Inside the ball joint of an indicator stand's arm, a push rod locks the ball. This part spreads the rod's force over the ball. Heights are from the ball's centre, toward the rod.

- Ball 12.5 mm in diameter, turned by hand when loose.
- The ball's neck, 7 mm thick, can swing to a right angle, so its upper side comes up to 3.5 mm.
- The cup slides in a socket bore of 13 mm.
- The rod's flat end, 6 mm in diameter with a 0.3 chamfer, presses at 8 mm.
- Force 3,400 N, released and applied many times a day. Greased.
- 4,000 a year.

I give the cup a 90 degree cone, since a cone touches the ball on a clean circle without any matched radius. That circle lies 4.42 mm above the ball's centre. The rim can then start at 4 mm, half a millimetre clear of the swung neck.

The outside is 12.75 mm, loose enough in the 13 mm bore for the cup to settle on the ball. The back is flat at 8 mm for the rod.

The cone's point would lie 0.84 mm beyond that back and break out raggedly, so a 4 mm hole goes through first. It cannot be much larger. The rod now bears on a ring from 4 to 5.4 mm, at 3,400 / 10.3 = 330 MPa, and a 5 mm hole would leave a third of that area. C45 steel, turned from bar and blackened, takes that with little to spare.

The part in CadQuery (millimetres):

```python
"""Lower cup."""

from math import sqrt
import cadquery as cq

EDGE = 0.3


class Lower:
    """The lower arm and its ball joint; heights in the socket are from the ball's centre."""
    ball_d = 12.5
    thread, pitch = 14, 1
    cup_rim, cup_back, cup_hole = 4, 8, 4


def cup_apex(j):
    """The tip of the right-angled cone that lies on the ball."""
    return j.ball_d / sqrt(2)


j = Lower

r, apex = (j.thread - j.pitch - 0.25) / 2, cup_apex(j)
seat = (
    cq.Workplane("XZ")
    .polyline([(apex - j.cup_rim, j.cup_rim), (r - EDGE, j.cup_rim), (r, j.cup_rim + EDGE), (r, j.cup_back),
               (j.cup_hole / 2, j.cup_back), (j.cup_hole / 2, apex - j.cup_hole / 2)])
    .close()
    .revolve(360, (0, 0, 0), (0, 1, 0))
)

result = seat
```
